This is the plate that a child's water-driven scissor lift stands on, flat on a desk. Measure from the plate's middle, x across and y along.

- Two rails of 2.5 sheet stand on edge at x ±31.5 and end at y 72.5. Each has two tabs, 15 long and 2.5 deep, at y -6 and 55.
- A syringe lies along the middle, 2 degrees nose down, its 16.5 barrel resting on your front edge at y -72.5. Its flange, 1.8 thick and about 14 wide there, reaches 2.4 below your upper face and pushes toward -y with up to 40 N. It must bear at y -45.
- An arch over the barrel has two tabs, 6 x 2.5 and 2.5 deep, at x ±11.7, y -61.75. It is pulled up with up to 31 N and must come out again for refilling.

No glue, no screws, and nothing may stick out underneath. Stay within 85 wide. We need 20,000 a year.

Everything here is an opening in a flat plate, so I laser-cut it from 2.5 plywood. That thickness also keeps the flange, 2.4 deep, just off the desk.

The outline is 145 x 72 with R4 corners, which leaves 3.15 of wood outside the rails' mortises. Those are 14.75 long, so the tabs' ends crush by 0.25 and grip. They are 2.7 wide to accept a thick sheet, and two pairs of nodes narrow them to 2.2 to keep the rails upright.

The arch pulls hardest, so its mortises are 5.75 x 2.25 and grip each foot on all four sides. That makes 76 mm² in all; at 3 MPa and a friction of 0.3 it holds about 68 N against 31. This still needs a pull test.

The flange drops into a 15 x 3 slot whose front edge, at y -45, takes the thrust with 27.5 of wood ahead of it.

The model, in FreeCAD:

```python
"""Base."""

import FreeCAD as App
import Part
from FreeCAD import Vector

PLY = 2.5
TAB_GRIP = 0.25  # the cut edges crush by this much; 0.05 is left with tab and mortise each 0.1 off
MORTISE_W = PLY + 0.2  # takes a thick sheet without splitting its web
NODE_L, NODE_H, NODE_PITCH = 3, 0.25, 8  # crush nodes in the rails' mortises
BASE_L, BASE_W, CORNER_R = 145, 72, 4
FLANGE_SLOT_Y, FLANGE_SLOT_L, FLANGE_SLOT_W = -45, 15, 3  # y of its front edge, which takes the thrust
RAIL_L = 96
RAIL_X = 31.5
RAIL_TAB, RAIL_TAB_PITCH = 15, 61
ARCH_Y = -61.75
ARCH_R = 15
ARCH_PLAY = 0.4  # beside the barrel
ARCH_FOOT = 6  # tab under each leg
BARREL_D = 16.5
RAIL_Y = (BASE_L - RAIL_L) / 2
ARCH_GAP = BARREL_D + ARCH_PLAY
ARCH_FOOT_PITCH = ARCH_R + ARCH_GAP / 2


def arc_radius(chord, height):
    return (chord**2 / 4 + height**2) / (2 * height)


def block(size_x, size_y, x=0, y=0):
    """As thick as the sheet, centred on x, y."""
    return Part.makeBox(size_x, size_y, PLY, Vector(x - size_x / 2, y - size_y / 2, -PLY / 2))


def rail_mortise():
    """Lies along y. Its ends grip the tab's ends, and two pairs of nodes pinch its faces and keep the rail upright."""
    node_r = arc_radius(NODE_L, NODE_H)
    node_x = MORTISE_W / 2 + node_r - NODE_H
    opening = block(MORTISE_W, RAIL_TAB - TAB_GRIP)
    for x in (-node_x, node_x):
        for y in (-NODE_PITCH / 2, NODE_PITCH / 2):
            opening = opening.cut(Part.makeCylinder(node_r, PLY, Vector(x, y, -PLY / 2)))
    return opening


base = block(BASE_W, BASE_L)
corners = [e for e in base.Edges if e.BoundBox.ZLength > PLY / 2]
base = base.makeFillet(CORNER_R, corners)

mortise = rail_mortise()
openings = [
    mortise.translated(Vector(x, RAIL_Y + y, 0))
    for x in (-RAIL_X, RAIL_X)
    for y in (-RAIL_TAB_PITCH / 2, RAIL_TAB_PITCH / 2)
]
# The barrel pries at the arch with up to 0.77 of its thrust: 19 N at the rated push, 31 N at the peak. These
# mortises grip each foot on all four sides: 76 mm2 in all, and hold about 68 N
for x in (-ARCH_FOOT_PITCH / 2, ARCH_FOOT_PITCH / 2):
    openings.append(block(ARCH_FOOT - TAB_GRIP, PLY - TAB_GRIP, x, ARCH_Y))
openings.append(block(FLANGE_SLOT_L, FLANGE_SLOT_W, 0, FLANGE_SLOT_Y + FLANGE_SLOT_W / 2))

result = base.cut(openings)
Part.show(result)
```
